Drive caddies ship without a drive. This part fills the empty seat, keeps the two rails from being squeezed together and carries a bag of four small screws. The user removes it by hand, downward, and may refit it.

Datum: the rails' underside, the seat's centreline and the front wall's rear face. The rails are 15.4 mm high, 111 mm long and 70.2 mm apart at the underside. Both have slots centred 35.5 and 79.5 mm from the wall.
- Right rail: slots go through, 11 × 1.7 mm with a middle part 6.8 × 3.1 mm, centred 4.2 mm up.
- Left rail: slots are 6.8 mm wide, from 4.2 to 5.8 mm up, in a face 35.5 mm from the centreline. A rebate under this rail runs from 51.5 to 63.5 mm, reaches 36.4 mm from the centreline and is 1.2 mm deep.

A fingertip should free each catch with under 10 N. Make 100,000 a year.

The rails already have slots, so the plate can clip in with no loose fastener. I mould it in PC-ABS with a 1.3 mm floor, 69.8 mm wide, which leaves 0.2 mm a side where the rails are closest.

The right clips have long noses, reaching 37.5 mm from the centreline, and are hooked in first. The left noses reach 36.1 mm and catch by about 0.5 mm. Steep ramps on top push them inward as the plate swings up. A lip then meets the rebate under the left rail and stops the plate.

A clip rooted in a solid floor would be stiff to release. A curved cut, 1.7 mm wide, therefore leaves each clip on two strips 1.2 mm wide, joined to a round pad with a fingertip dimple. Pressing the pad down, 4.7 mm inside the strips, twists them and rocks the nose out of its slot; I estimate 3 to 8 N, to be tested.

The mould's parting steps up under the noses, so they need no slides.

The part in CadQuery (millimetres):

```python
"""Dummy plate. Its long right noses are hooked in first, then the short left ones snap.

x runs back from the front wall, y to the left from the seat's centreline, z up from the rails' mid height, 7.7 above their underside.
"""

from math import radians, tan
import cadquery as cq

DRAFT = 0.6
CLIP_X, CLIP_Z, CLIP_WINGS, CLIP_NOSE, CLIP_PLAY = (35.5, 79.5), -3.5, (10.6, 1.3), (6.4, 2.7), 0.2
PLATE_T, PLATE_Z, PLATE_X, PLATE_Y, STEP, PLATE_R = 1.3, -7.5, (6, 110), 34.9, (96, 27.3), 2.5
CUT_W, CUT_L, CUT_R, STRIP, THUMB_Y, THUMB_R = 1.7, 24, 5.3, 1.2, 29.6, 3
CLIP_T, CLIP_TOP, HOOKED_Y = 1.5, -1.3, 37.5
MARK, MARK_ANGLE = (53, 1.6, 0.3), 31
SNAPPED_Y, SNAP_Z, NOSE_Z, NOSE_RAMP, LIP_X, LIP = 36.1, (-3.5, -1.9), -3.2, 22, (52, 63), (1.2, 0.9)


def panel(width, height, radius):
    """A rectangle with rounded corners."""
    return cq.Sketch().rect(width, height).vertices().fillet(radius)


def about(middle, size):
    return middle - size / 2, middle + size / 2


def at_clips(body, turn):
    """The body at both clip positions, on the left (turn 0) or the right (turn 180)."""
    turned = body.rotate((0, 0, 0), (0, 0, 1), turn)
    return turned.translate((CLIP_X[0], 0, 0)).add(turned.translate((CLIP_X[1], 0, 0)))


def clip(tip, noses):
    """An upright whose noses (width, underside, top) rest in the rail's slot; their tops are steep ramps."""
    root = PLATE_Y - CLIP_T / 2
    upright = (
        cq.Workplane("XY", origin=(0, root, PLATE_Z))
        .placeSketch(panel(CLIP_WINGS[0], CLIP_T, 0.5))
        .extrude(CLIP_TOP - PLATE_Z, taper=DRAFT)
        .faces(">Z").edges().fillet(0.4)
    )
    for width, low, high in noses:
        ramp_y = tip - (high - NOSE_Z) * tan(radians(NOSE_RAMP))
        nose = (
            cq.Workplane("YZ")
            .polyline([(root, low), (tip, low), (tip, NOSE_Z), (ramp_y, high), (root, high)])
            .close()
            .extrude(width / 2 - 0.1, both=True)
        )
        upright = upright.union(nose)
    return upright


cut_y = PLATE_Y - STRIP - CUT_W / 2
# The cut that lets a clip and its thumb pad rock inward on two strips
low_y, high_y = about(cut_y, CUT_W)
inner_r, outer_r = about(CUT_R, CUT_W)
bend_x, bend_y = CUT_R + 2, cut_y - 2
cut = (
    cq.Workplane("XY", origin=(0, 0, PLATE_Z))
    .moveTo(-CUT_L / 2, high_y)
    .lineTo(-bend_x, high_y)
    .tangentArcPoint((-inner_r, bend_y), relative=False)
    .lineTo(-inner_r, THUMB_Y)
    .tangentArcPoint((inner_r, THUMB_Y), relative=False)
    .lineTo(inner_r, bend_y)
    .tangentArcPoint((bend_x, high_y), relative=False)
    .lineTo(CUT_L / 2, high_y)
    .tangentArcPoint((CUT_L / 2, low_y), relative=False)
    .lineTo(bend_x, low_y)
    .tangentArcPoint((outer_r, bend_y), relative=False)
    .lineTo(outer_r, THUMB_Y)
    .tangentArcPoint((-outer_r, THUMB_Y), relative=False)
    .lineTo(-outer_r, bend_y)
    .tangentArcPoint((-bend_x, low_y), relative=False)
    .lineTo(-CUT_L / 2, low_y)
    .tangentArcPoint((-CUT_L / 2, high_y), relative=False)
    .close()
    .extrude(PLATE_T)
)

plate = (
    cq.Workplane("XY", origin=(0, 0, PLATE_Z))
    .polyline([
        (PLATE_X[0], -PLATE_Y), (STEP[0], -PLATE_Y), (STEP[0], -STEP[1]), (PLATE_X[1], -STEP[1]),
        (PLATE_X[1], STEP[1]), (STEP[0], STEP[1]), (STEP[0], PLATE_Y), (PLATE_X[0], PLATE_Y),
    ])
    .close()
    .extrude(PLATE_T)
    .edges("|Z").fillet(PLATE_R)
    .cut(at_clips(cut, 0))
    .cut(at_clips(cut, 180))
)

hooked = clip(HOOKED_Y, [(width, *about(CLIP_Z - CLIP_PLAY, height)) for width, height in (CLIP_WINGS, CLIP_NOSE)])
snapped = clip(SNAPPED_Y, [(CLIP_NOSE[0], SNAP_Z[0], CLIP_TOP)])
plate = plate.union(at_clips(hooked, 180)).union(at_clips(snapped, 0))

# Lip that stops the plate under the left rail
lip = (
    cq.Workplane("XY", origin=(sum(LIP_X) / 2, PLATE_Y, PLATE_Z))
    .placeSketch(panel(LIP_X[1] - LIP_X[0], 2 * LIP[0], 0.5))
    .extrude(LIP[1])
)
plate = plate.union(lip)

# Thumb dimples
dimple = cq.Workplane("XY", origin=(0, THUMB_Y, PLATE_Z + PLATE_T)).circle(THUMB_R).extrude(0.3, both=True)
plate = plate.cut(at_clips(dimple, 0)).cut(at_clips(dimple, 180))

for side in (-1, 1):
    mark = (
        cq.Workplane("XY", origin=(sum(PLATE_X) / 2, 0, PLATE_Z + PLATE_T))
        .slot2D(MARK[0], MARK[1], side * MARK_ANGLE)
        .extrude(-MARK[2])
    )
    plate = plate.cut(mark)

result = plate
```
